A canister cap is held down by a ring that turns while the rest of the cap stands still. Design that ring. Take z = 0 at the canister's rim.

- Neck: S55 thread, 53.2 to 54.0 mm outside, 5 mm pitch; closed in at most 3 turns.
- The ring presses on a PTFE flange, 49.5 mm across, with its top at z 5.
- Above the flange is a 44 mm journal, then a bead 45.2 mm across whose underside is at z 8.4. The ring snaps over the bead from above and keeps 0.2 to 0.6 mm of axial play.
- The cap's body overhangs the ring; its underside is at z 10.3 or higher outside the journal.
- Gloved hands apply up to 4 N m, giving 480 N of thrust.
- Splashes of solvent and water; 5 to 60 °C.
- 5,000 a year.

At 5,000 a year with a coarse internal thread, this is a moulding, and polypropylene stands the splashes. The thread runs right up to the ceiling, because the core has to unscrew past everything it forms.

The ring reaches 13.3 mm below the rim, which gives 2.7 turns. A 54.6 mm thread leaves 0.3 mm a side on the largest neck.

The top is 3 mm thick, so it fits the 3.4 mm under the bead with 0.4 mm of play. Thrust bends it at about 480 × 3.6 / (171 × 1.5) = 7 MPa, and a 1 mm radius eases the corner. The 44.4 mm hole runs freely on the journal yet overlaps the bead by 0.4 mm a side. A lead-in at its lower edge helps it over.

At 4 N m the glove pushes with about 120 N at the rim, so eight ribs stand 3 mm proud. They run along the mould's pull, with 0.6° of draft, down to a 67 mm flange at the mouth.

The model, in CadQuery:

```python
"""Screw ring; z = 0 at its mouth, 13.3 mm below the canister's rim."""

from math import atan2, degrees, hypot, radians, tan
import cadquery as cq

S55_D = 54.6
EDGE = 0.5  # width of the lead-in at the hole's lower edge
DRAFT = 0.6  # degrees, on moulded pieces
RING_D, RING_H, RING_TOP, RING_ROUND = 59.6, 21.3, 3, 2.5
RING_FLANGE_D, RING_FLANGE_H = 67, 4
RING_HOLE = 44.4
RING_LEAD_IN, CEILING_BLEND = 1, 1
CEILING_Z = RING_H - RING_TOP  # the thread runs out into the ceiling, so that its core unscrews
RIBS, RIB_W, RIB_H, RIB_TIP_D, RIB_ROUND = 8, 3.8, 19.8, 65.8, 1.6
RIB_BLEND, FLANGE_BLEND = 0.6, 0.4


def drafted(height):
    return height * tan(radians(DRAFT))


def at_rib_root(edge):
    """Whether the edge is one where a rib meets the ring's wall, above the flange."""
    c = edge.Center()
    pitch = 360 / RIBS
    off_rib = (degrees(atan2(c.y, c.x)) + pitch / 2) % pitch - pitch / 2
    on_wall = RING_D / 2 - 1 < hypot(c.x, c.y) < RING_D / 2
    return c.z > RING_FLANGE_H + 1 and on_wall and abs(off_rib) < 5


rib = (
    cq.Workplane("XY", origin=(0, 0, RING_FLANGE_H))
    .center(S55_D / 2, 0)
    .slot2D(RIB_TIP_D - S55_D, RIB_W)
    .extrude(RIB_H - RING_FLANGE_H, taper=DRAFT)
    .faces(">Z").edges().fillet(RIB_ROUND)
)
ribs = cq.Workplane("XY").polarArray(0, 0, 360, RIBS).eachpoint(rib.val())

ring = (
    cq.Workplane("XY")
    .transformed(rotate=(0, 0, 180 / RIBS), offset=(0, 0, RING_FLANGE_H))
    .circle(RING_D / 2)
    .extrude(RING_H - RING_FLANGE_H, taper=DRAFT)
    .faces(">Z").edges().fillet(RING_ROUND)
    .union(ribs)
)
ring = ring.edges().filter(at_rib_root).fillet(RIB_BLEND)

flange = cq.Workplane("XY").circle(RING_FLANGE_D / 2).extrude(RING_FLANGE_H, taper=DRAFT)
ring = ring.union(flange)
flange_top = ring.faces("|Z").filter(lambda face: abs(face.Center().z - RING_FLANGE_H) < 0.01).val()
foot = [edge for wire in flange_top.innerWires() for edge in wire.Edges()]
ring = ring.newObject(foot).fillet(FLANGE_BLEND)

# thread, shoulder, and the hole with its lead-in for the bead
inside = (
    cq.Workplane("XZ")
    .moveTo(0, 0)
    .lineTo(S55_D / 2 + RING_LEAD_IN, 0)
    .lineTo(S55_D / 2, RING_LEAD_IN)
    .lineTo(S55_D / 2, CEILING_Z - CEILING_BLEND)
    .tangentArcPoint((S55_D / 2 - CEILING_BLEND, CEILING_Z), relative=False)
    .lineTo(RING_HOLE / 2 + EDGE, CEILING_Z)
    .lineTo(RING_HOLE / 2 + drafted(RING_TOP), CEILING_Z + RING_LEAD_IN)
    .lineTo(RING_HOLE / 2, RING_H)
    .lineTo(0, RING_H)
    .close()
    .revolve(360, (0, 0, 0), (0, 1, 0))
)

result = ring.cut(inside)
```
